When a gearbox is lined up with the shaft it drives, the gap under each of its two bracket feet has to be filled, nominally 2 mm and anywhere from 0.5 to 4 mm. Measured from the bracket's upright face, the foot is flat from 14 to 48 mm out and 140 mm long, and two M8 bolts pass through it 34 mm out, 45 mm either side of the middle. The packing is clamped by those bolts, sees about 1.3 kN of reversing load at each, sits in mud and water, and is needed at a rate of 480 a year.

I want a set of thicknesses from one outline, picked at assembly. Sheet does that: the same laser program cuts every gauge from 0.5 to 4 mm, and 2 mm is the usual one. Galvanised steel needs no paint, whose thickness would upset the fit and creep under the bolts.

The shim covers the whole flat of the foot, 34 x 140 mm, so the foot is borne right out to its edge. It starts 14 mm from the upright, where the bracket's bend ends; any closer and it would support nothing.

Two closed 9 mm holes take the bolts. The shim can't creep out as the load reverses, but the bolts must come out to change it. Corners have a 2 mm radius, and tumbling takes off the burrs, which would otherwise hold the foot off its seat.

CAD program (FreeCAD, mm):

```python
"""Foot shim. Cut from 0.5 to 4 thick and picked at assembly: it sets the gearbox to the height of the shaft it drives. x runs out from the bracket's upright face"""

import FreeCAD as App
import Part
from FreeCAD import Vector

M8_HOLE = 9
BRACKET_L = 140
BRACKET_FOOT = 48
BRACKET_BOLT_X = 34
BRACKET_BOLT_PITCH = 90
SHIM_W = 34
SHIM_T = 2
SIDES = (-1, 1)

shim = Part.makeBox(SHIM_W, BRACKET_L, SHIM_T, Vector(BRACKET_FOOT - SHIM_W, -BRACKET_L / 2, 0))
corners = [e for e in shim.Edges if abs(e.BoundBox.ZLength - SHIM_T) < 0.01]
shim = shim.makeFillet(2, corners)

for end in SIDES:
    hole = Part.makeCylinder(M8_HOLE / 2, SHIM_T + 2, Vector(BRACKET_BOLT_X, end * BRACKET_BOLT_PITCH / 2, -1))
    shim = shim.cut(hole)

result = shim
Part.show(result)
```
